This control surface forms the trailing edge of a small aircraft's right wing and steers it in pitch and roll.

Datum: inner end of the hinge line, 0.35 mm under the wing's top skin.
- The hinge line is 282 mm long and sweeps back 17.6 degrees going outboard. The wing's opening ends where the line does, in faces that run fore and aft. The wing's trailing edge lies 43 mm behind it at the inner end and 26 mm at the outer end, measured fore and aft.
- It continues the wing's section, about 11 mm thick at the hinge inboard and 7 mm outboard.
- It swings 24 degrees each way. The wing's rear face starts 0.8 mm ahead of the hinge line and slopes forward 12.5 degrees going down, measured from square to the top skin, which falls 6.8 degrees toward the trailing edge there.
- Hinge: a film 270 x 19 mm, centred on the line, and a cloth tape below.
- A control horn sits 120 mm along. Its foot is 15.5 mm long, 18 wide and 1.2 thick, from 10.5 mm behind the hinge; its tongue is 8.5 x 1.8 mm and 2 mm deep.
- Air load 4.4 N; rod force up to 34 N, 16 mm above the hinge.
- Minimum moulded section 3 mm; 5,000 a year.

The elevon tapers from 11 mm at most to its trailing edge, so two 3 mm walls would leave little to hollow out. I mould it solid from bead foam, in one piece.

Its front face starts 0.8 mm behind the hinge line and slopes back 12.5 degrees. With the wing's face that makes a 25 degree V and a 1.6 mm gap, so the faces stay apart at 24 degrees down. The ends stand 2.2 mm clear of the wing and carry 2 degrees of draft. The trailing edge is 3 mm thick, the least that fills.

A shallow flat along the top front edge seats the hinge film and places the elevon at the right gap. Behind it, a recess takes the horn's foot, and a narrow slot takes its tongue. These set the horn square to the hinge while the glue dries and spread the rod's pull over the foam.

The slot is 1.5 mm deep below the recess, which leaves 3.1 mm of foam above the underside at its rear end. A slot for a 2 mm tongue would be 2.2 mm deep and leave only 2.4 mm, 0.6 mm short of the 3 mm minimum. So I ask the horn's designer for a tongue 1.3 mm deep instead of 2 mm; the longer one would hold the foot 0.5 mm off its recess.

CAD program (build123d, mm):

```python
"""Right elevon, in the aircraft's axes: X runs out to the right from the centre line, Y ahead, Z up.
The inner end of the hinge line is at (245, -67, 5.6), 0.35 under the top skin."""

import math
from bisect import bisect
from functools import cache
from build123d import *

POD = [(-200, 30, 25, 28, 3.4), (-160, 36, 32, 36, 2.8), (-110, 44, 41, 46, 2.3), (-40, 50, 47, 55, 2.0),
       (60, 53, 50, 57, 2.0), (150, 57, 45, 53, 2.2), (220, 57, 39, 50, 2.5), (320, 57, 35, 45, 2.3)]
NOSE_START = 185
NOSE_TIP = 312
NOSE_FULLNESS = 2.3
TAIL_ROUND = -174
TAIL_TIP = -195
BLEND, LEAD_FILLET, TRAIL_FILLET = 1.25, 0.55, 0.085  # how far the wing root flares into the pod
WING = [(0, 190, -95, 28, 0), (115, 138, -95, 25, 0), (170, 113, -98, 23, 0), (245, 79, -110, 21, 0), (380, 18, -144, 17.5, 0),
        (515, -43, -179, 14, 0), (548, -58, -187, 13, 0), (570, -73, -193, 12, 0), (586, -93, -198, 10, 0.5),
        (597, -119, -202, 7.5, 2), (603, -148, -206, 5, 4), (606.5, -185, -210, 2, 6)]
WING_RIBS = [140, 170, 205, 245, 290, 335, 380, 425, 470, 505, 530, 548, 561, 572, 581, 588, 593, 597, 600, 602.3, 604, 605.3]
ROOT_X = 115
TIP_X = WING[-1][0]
EDGE_R = 1.5  # trailing edges are 3 thick, the least that foam fills
CAMBER, REFLEX_AT = 0.45, 0.88  # reflexed aerofoil
DRAFT = 2
HINGE_IN, HINGE_OUT = (245, -67), (514, -152.5)
HINGE_GAP, HINGE_BEVEL, END_GAP = 1.6, 12.5, 2.2
TAPE_W, TAPE_T, TAPE_L, TAPE_R, TAPE_SINK = 19, 0.05, 270, 1, 0.35  # the film's seats in wing and elevon set the gap; it is strained 0.7% at full throw
LINK_U = 120
HORN_T = 1.8
HORN_FROM = 10.5
HORN_HEEL = 20
HORN_TONGUE = 1.4  # 1.3 below the foot, so that 3 of foam stays under its slot
HORN_FOOT_W = 18
HORN_TO = 26
HORN_SINK = 0.1


def table(rows, at):
    """The columns of a table at one station, on curves that never overshoot its rows."""
    k = min(max(bisect([row[0] for row in rows], at) - 1, 0), len(rows) - 2)
    step = rows[k + 1][0] - rows[k][0]
    t = min(max((at - rows[k][0]) / step, 0), 1)

    def slope(i, col):
        sides = (min(max(j, 0), len(rows) - 2) for j in (i - 1, i))
        p, q = ((rows[j + 1][col] - rows[j][col]) / (rows[j + 1][0] - rows[j][0]) for j in sides)
        return 2 * p * q / (p + q) if p * q > 0 else 0

    return [(1 - t) ** 2 * ((1 + 2 * t) * rows[k][col] + t * step * slope(k, col))
            + t * t * ((3 - 2 * t) * rows[k + 1][col] + (t - 1) * step * slope(k + 1, col)) for col in range(1, len(rows[0]))]


def aerofoil(y, lead, trail, thick, edge=EDGE_R):
    """Square of the half thickness at y: thickest at a third of the chord, with round edges."""
    s = (lead - y) / (lead - trail)
    return max(1.69 * thick ** 2 * s * (1 - s) ** 2 + edge ** 2 * math.tanh(2 * (y - trail) / edge) * math.tanh(2 * (lead - y) / edge), 0)


@cache
def wing_row(x):
    return table(WING, abs(x))


def skin(x, y, end=NOSE_TIP):
    """Square of the half height over (x, y), negative outside the outline, and the share by which the top is fuller than the underside."""
    lead, trail, thick, rise = wing_row(x)
    out = max(y - lead, trail - y)
    wing = aerofoil(y, lead, trail, thick, EDGE_R + rise / 15) if out < 0 else -out * (2 * EDGE_R + out * (LEAD_FILLET if y >= lead else TRAIL_FILLET))
    camber = CAMBER * (REFLEX_AT - min(max((lead - y) / (lead - trail), 0), 1))
    if abs(x) >= ROOT_X:
        return wing, camber
    half, top, belly, full = table(POD, y)
    across, size = abs(x) / half, ((top + belly) / 2) ** 2
    ends = max((y - NOSE_START) / (NOSE_TIP - NOSE_START), 0) ** NOSE_FULLNESS + max((TAIL_ROUND - y) / (TAIL_ROUND - TAIL_TIP), 0) ** 3 + max((y - end) / 15, 0) ** 3
    pod = size * ((1 - across ** full if across < 1 else -full * math.log(across)) - ends)
    mix = max(1 - abs(pod - wing) / (BLEND * size), 0)
    share = 1 - mix ** 2 / 2 if pod > wing else mix ** 2 / 2
    return max(pod, wing) + BLEND * size * mix ** 3 / 6, share * (top - belly) / (top + belly) + (1 - share) * camber


def height(x, y, side, end=NOSE_TIP):
    """Z of the top (side 1) or the underside (side -1)."""
    square, camber = skin(x, y, end)
    return math.sqrt(max(square, 0)) * (side + camber) + wing_row(x)[3]


def rib(point, lead, trail, count):
    """A closed section; point(y, side) gives its two faces, closer together toward the edges."""
    ys = [trail + (lead - trail) * (1 + math.cos(math.pi * k / count)) / 2 for k in range(1, count)]
    nose, tail = ((point(y, 1) + point(y, -1)) / 2 for y in (lead, trail))
    points = [nose, *(point(y, -1) for y in ys), tail, *(point(y, 1) for y in ys[::-1])]
    return Wire([Edge.make_spline(points, periodic=True, parameters=list(range(len(points) + 1)))])


@cache
def wing_skin():
    return Solid.make_loft([rib(lambda y, side: Vector(x, y, height(x, y, side)), *wing_row(x)[:2], 24) for x in [ROOT_X, *WING_RIBS, TIP_X]])


def sunk(place, face, deep, draft=DRAFT):
    """A drafted cutter that stands on the XY plane of a place and widens upward."""
    return place * Solid.extrude_taper(face, (0, 0, deep), -draft)


def rounded(width, length, radius):
    with BuildSketch() as outline:
        RectangleRounded(width, length, radius)
    return outline.sketch.face()


def across(y):
    """The section plane at y, seen from behind."""
    return Plane.XZ.offset(-y)


def along_span(x, y, z):
    return Plane((x, y, z), (0, 1, 0), (1, 0, 0))


HINGE_ENDS = [Vector(x, y, height(x, y, 1) - TAPE_SINK) for x, y in (HINGE_IN, HINGE_OUT)]
HINGE_WAY = (HINGE_ENDS[1] - HINGE_ENDS[0]).normalized()
HINGE = Location(Plane(HINGE_ENDS[0], HINGE_WAY, HINGE_WAY.cross(Vector(0, 0, 1).cross(HINGE_WAY))))
SKIN_SLOPE = 6.8  # of the top skin at the hinge
TAPE = HINGE * Pos((HINGE_ENDS[1] - HINGE_ENDS[0]).length / 2, 0, 0) * Rot(SKIN_SLOPE, 0, 0)
HORN = HINGE * Pos(LINK_U, 0, 0) * Rot(SKIN_SLOPE, 0, 0) * Rot(0, 0, -90)


def elevon_zone(front, inset):
    """All that lies behind the hinge's bevel, between the elevon's ends; front is 1 for the wing's side of the gap."""
    v, bevel = front * HINGE_GAP / 2, math.tan(math.radians(HINGE_BEVEL))
    with BuildPart() as zone:
        with BuildSketch(Plane(HINGE * Rot(SKIN_SLOPE, 0, 0) * Location(along_span(-40, 0, 0)))):
            Polygon((v - front * 3 * bevel, 3), (-70, 20), (-70, -20), (v + front * 20 * bevel, -20), align=None)
        extrude(amount=380)
        lean = front * 20 * math.tan(math.radians(DRAFT))
        with BuildSketch(across(0)):
            left, right = HINGE_IN[0] + inset, HINGE_OUT[0] - inset
            Polygon((left - lean, -16), (right + lean, -16), (right - lean, 24), (left + lean, 24), align=None)
        extrude(amount=260, mode=Mode.INTERSECT)
    return zone.part


def tape_seat():
    return sunk(TAPE * Pos(0, 0, -TAPE_T / 2), rounded(TAPE_L + 0.6, TAPE_W + 0.6, TAPE_R + 0.3), 3, 12)


def horn_seats():
    return [sunk(HORN * Pos((HORN_FROM + HORN_TO) / 2, 0, -HORN_SINK), rounded(HORN_TO - HORN_FROM + 0.6, HORN_FOOT_W + 0.6, 0.3), 4, 12),
            sunk(HORN * Pos((HORN_FROM + 1 + HORN_HEEL) / 2, 0, -HORN_TONGUE - 0.2), rounded(HORN_HEEL - HORN_FROM - 0.6, HORN_T + 0.2, 0.2), 6, 8)]


@cache
def make_right_elevon():
    with BuildPart() as elevon:
        add(wing_skin())
        add(elevon_zone(-1, END_GAP), mode=Mode.INTERSECT)
        add([tape_seat(), *horn_seats()], mode=Mode.SUBTRACT)
    return elevon.part


result = make_right_elevon()
```
